- Carries hydrazine from a tank to the collector under a lander's deck.
- Datum: the vehicle's centre line, at the height of the collector's port.
- Inner end: a titanium weld nipple, 9.525 × 0.9, pointing outward and ending 51 mm from the centre line.
- Outer end: a matching stub pointing down, 312 mm out and 39.8 mm above the datum. It is rigid from 22 mm higher.
- Deck ribs cross 226 mm out, with their underside 7.5 mm above the datum. A heat shield lies 42 mm below it.
- A 2 mm heater wrap goes round the tube.
- In the cold the aluminium deck pulls the outer end 0.56 mm inward relative to the warm line.
- 24 bar, 7 g. Sixteen a year.

Both ends are 9.525 × 0.9 titanium, so I use the same tube and weld it to them end to end. The question is where it can flex.

A level run would leave a rising leg of only 62 mm up to the rigid point. I dip the line 24 mm at 30 degrees soon after the collector, which makes that leg 86 mm. With its lower end held from turning, 0.56 mm gives 6 × 105,000 × 0.56 × 4.76 / 86² = 227 MPa; if that end turns freely, half as much. Both are under the 275 yield, whereas the short leg could reach 440.

The dip also takes the wrapped tube about 25 mm below the ribs and leaves 11 mm over the heat shield. All three bends share a 19.05 mm radius, twice the tube's diameter, so one bending die makes the line from annealed tube.

The part in CadQuery (millimetres):

```python
"""Outlet line: x outward from the vehicle's centre line, z up. The collector's port, the brief's datum, is at z = 274.24."""

from math import cos, radians, sin, tan
import cadquery as cq

INSULATOR_T = 2
DECK_Z = 331
DECK_T = 4.76
DECK_UNDER = DECK_Z - DECK_T
TANK_AT = 312
BUNG_STUB = 22
BUSH_T = 5
BUNG_Z = DECK_Z + BUSH_T
FEED_D, FEED_WALL, BEND_R = 9.525, 0.9, 19.05
DIP_H, DIP_AT, DIP_ANGLE = 24, 85, 30  # an outlet line dips, so its rising leg is long enough to give when the deck shrinks
UNION_L = 32
BLOCK_W = 38.1
COLLECTOR_H = 62
COLLECTOR_PORT_Z = 12
FILTER_Z = DECK_UNDER - INSULATOR_T
COLLECTOR_Z = FILTER_Z - COLLECTOR_H

OUTLET_Z = COLLECTOR_Z + COLLECTOR_PORT_Z
OUTLET_FROM = BLOCK_W / 2 + UNION_L
DIP_TO, DIP_Z = DIP_AT + DIP_H / tan(radians(DIP_ANGLE)), OUTLET_Z - DIP_H

# distance from each corner of the dip to the ends of its bend
SETBACK = BEND_R * tan(radians(DIP_ANGLE / 2))
SETBACK_X, SETBACK_Z = SETBACK * cos(radians(DIP_ANGLE)), SETBACK * sin(radians(DIP_ANGLE))

path = (
    cq.Workplane("XZ")
    .moveTo(OUTLET_FROM, OUTLET_Z)
    .lineTo(DIP_AT - SETBACK, OUTLET_Z)
    .tangentArcPoint((DIP_AT + SETBACK_X, OUTLET_Z - SETBACK_Z), relative=False)
    .lineTo(DIP_TO - SETBACK_X, DIP_Z + SETBACK_Z)
    .tangentArcPoint((DIP_TO + SETBACK, DIP_Z), relative=False)
    .lineTo(TANK_AT - BEND_R, DIP_Z)
    .tangentArcPoint((TANK_AT, DIP_Z + BEND_R), relative=False)
    .lineTo(TANK_AT, BUNG_Z - BUNG_STUB)
)

result = (
    cq.Workplane("YZ", origin=(OUTLET_FROM, 0, OUTLET_Z))
    .circle(FEED_D / 2)
    .circle(FEED_D / 2 - FEED_WALL)
    .sweep(path)
)
```
